To set the end play of a shaft in taper roller bearings, the fitter needs something of chosen thickness between a housing and its end cap. The gap to fill comes out between 0.3 and 0.8 mm, normally 0.5.

Measured from the shaft's axis, the cap's flange is 64 mm in diameter and the housing's face is slightly larger. The cap's spigot, 39.96 mm across, passes through the middle. Three M5 screws on a 52 mm circle, 120° apart, clamp the joint; their holes in the cap are 5.5 mm. The joint must not settle under the screws, and it helps to keep grease in. There are two such joints in a gearbox, so 4,000 a year.

The thickness has to stay as set under three screws, so this is flat steel sheet and not a soft gasket. DC01 comes in suitable stock thicknesses; 0.5 mm is the normal one, and the same outline is cut from 0.3 to 0.8 mm sheet for the fitter to choose from.

A laser cuts the outline without a tool for each thickness, and the edges are deburred so that no burr adds to the height.

The ring is 64 mm outside, flush with the cap, so it reaches under the whole flange. Its 40.5 mm bore clears the spigot by about 0.27 mm all round. The three holes are 5.5 mm, like those in the cap. That leaves 3 mm of metal between hole and bore and 3.25 mm to the rim, so the ring stays whole when handled and closes the joint all the way round.

The model, in build123d:

```python
"""Shim. Sets the shaft's end play: the fitter picks it from 0.3 to 0.8 thick"""

from build123d import *

CAP_D = 64
CAP_SCREWS = 3
CAP_CIRCLE = 52
CAP_HOLE = 5.5
SHIM_T, SHIM_BORE = 0.5, 40.5
CAP_SCREW_PLACES = list(PolarLocations(CAP_CIRCLE / 2, CAP_SCREWS, 180))  # about the shaft's axis, the first on -X, which points up in the gearbox

with BuildPart() as shim:
    with BuildSketch():
        Circle(CAP_D / 2)
        Circle(SHIM_BORE / 2, mode=Mode.SUBTRACT)
        with Locations(CAP_SCREW_PLACES):
            Circle(CAP_HOLE / 2, mode=Mode.SUBTRACT)
    extrude(amount=SHIM_T)

result = shim.part
```
